A soft tube valve in a pool cleaner snaps shut several times a second. It needs a spring that opens it again and keeps its ends round. Heights run along the tube from its inlet face, in mm.

- The tube, in TPE, will be moulded onto this part and must bond to it.
- The tube's outside has radius 15 at both ends. At height 36 it is flattened to half-widths of 14.5 by 8.2.
- As it shuts, its wide sides move outward by about 2.6 each.
- A sleeve surrounds it, whose bore narrows from radius 19.15 at height 3.2 to 18.2 at height 85. On the two wide sides the sleeve has windows, 16 wide from height 12.6 to 82.5, open to radius 21.
- Keep clear below height 2 and above 70, where the tube seals.
- Suction across the wall reaches 0.3 bar.
- Chlorinated water.
- 40,000 a year.

The spring has to bend at every pulse and bond to TPE, which suits a TPU of 90 Shore A. It is injection moulded first and then laid in the tube's mould.

Two rings, each 3 mm high, keep the tube's ends round. They lie at 2.4 to 5.4 mm and 66 to 69 mm. Their outer radius of 17.8 mm leaves 1.3 mm to the sleeve at the lower ring and 0.6 mm at the upper one. Their inner radius of 14.4 mm sinks them 0.6 mm into the tube's wall.

Two ribs, 3 mm wide and 3.6 mm deep, join the rings along the tube's wide sides. When the waist shuts they bow out by 2.6 mm through the sleeve's windows, to radius 20. Over the free 60.6 mm between the rings the strain is 24 × 2.6 × 1.8 / 60.6² = 3 %, small enough for TPU to spring back. The narrow sides stay free to close.

CAD program (CadQuery, mm):

```python
"""Diaphragm ribs. The springy cage, 90 Shore A, that is moulded into the diaphragm's outside; its ribs bow out as the waist shuts."""

import cadquery as cq

VALVE_R = 13
VALVE_T = 2
CAGE_FROM, CAGE_TO, CAGE_R = 2.4, 69, 17.8

inner = VALVE_R + VALVE_T - 0.6
cage = (
    cq.Workplane("XY", origin=(0, 0, (CAGE_FROM + CAGE_TO) / 2))
    .pushPoints([(side * (inner + CAGE_R - 1) / 2, 0) for side in (1, -1)])
    .box(CAGE_R - inner + 0.2, 3, CAGE_TO - CAGE_FROM - 3)
)
for z, inward in ((CAGE_FROM, 1), (CAGE_TO, -1)):
    ring = (
        cq.Workplane("XZ")
        .polyline([(inner, z), (CAGE_R, z + inward * 0.3), (CAGE_R, z + inward * 2.7), (inner, z + inward * 3)])
        .close()
        .revolve(360, (0, 0, 0), (0, 1, 0))
    )
    cage = cage.union(ring)

result = cage
```
